Five cables rise through the middle of a robot's turning shoulder: one of 25 mm, two of 13 and two of 7. Below, they pass a fixed steel tube of 54 mm bore, whose rim lies 9 mm under the shoulder's top face.

The part must close the opening against chips and coolant mist, turn with the shoulder, and keep every cable off that rim while they twist ±170°. The top face is flat and 90 mm across, with a 66 mm hole on the axis and four M4 threads on a 76 circle at 45°. A steel ring, 64 bore and 88 outside, clamps the part from above. We build 3,000 robots a year.

Rubber can seal the cables and grip them without chafing. A flat disc of NBR, 88 mm across and 3 thick, is cut with all its holes in one stroke of a steel-rule die. It needs no mould. The clamping ring squeezes it to 2.4 mm.

Each hole has the size of its cable. I pack the five so that none reaches further than 23.9 mm from the axis. That keeps them 3 mm inside the tube's bore and 8 mm inside the steel ring. At least 4 mm of rubber remains between neighbouring holes. Four holes of 4.5 mm take the M4 screws. A knife slit from each cable hole to the rim, made afterwards, lets the cables in from the side.

The model, in CadQuery:

```python
"""Harness grommet. Turns with the turret: it closes the cable tube and holds the leads clear of its rim."""

import cadquery as cq

CLEARANCE = {3: 3.4, 4: 4.5, 5: 5.5, 6: 6.6, 8: 9, 10: 11, 12: 13.5, 16: 18}

HARNESS_D = 25
TUBE_LEADS = {"harness": (-7, -9, HARNESS_D / 2), "J1 power": (-6, 16, 6.5), "J1 encoder": (-18, 8, 3.5), "J2 power": (11, 13, 6.5), "J2 encoder": (19, -2, 3.5)}  # x, y, r
GROMMET_OUTSIDE, GROMMET_WIDTH = 88, 3

# a knife slit runs from each lead's hole to the rim; the slits are left out
disc = cq.Workplane("XY").circle(GROMMET_OUTSIDE / 2)
for x, y, r in TUBE_LEADS.values():
    disc = disc.moveTo(x, y).circle(r)

result = disc.polarArray(76 / 2, 45, 360, 4).circle(CLEARANCE[4] / 2).extrude(GROMMET_WIDTH)
```
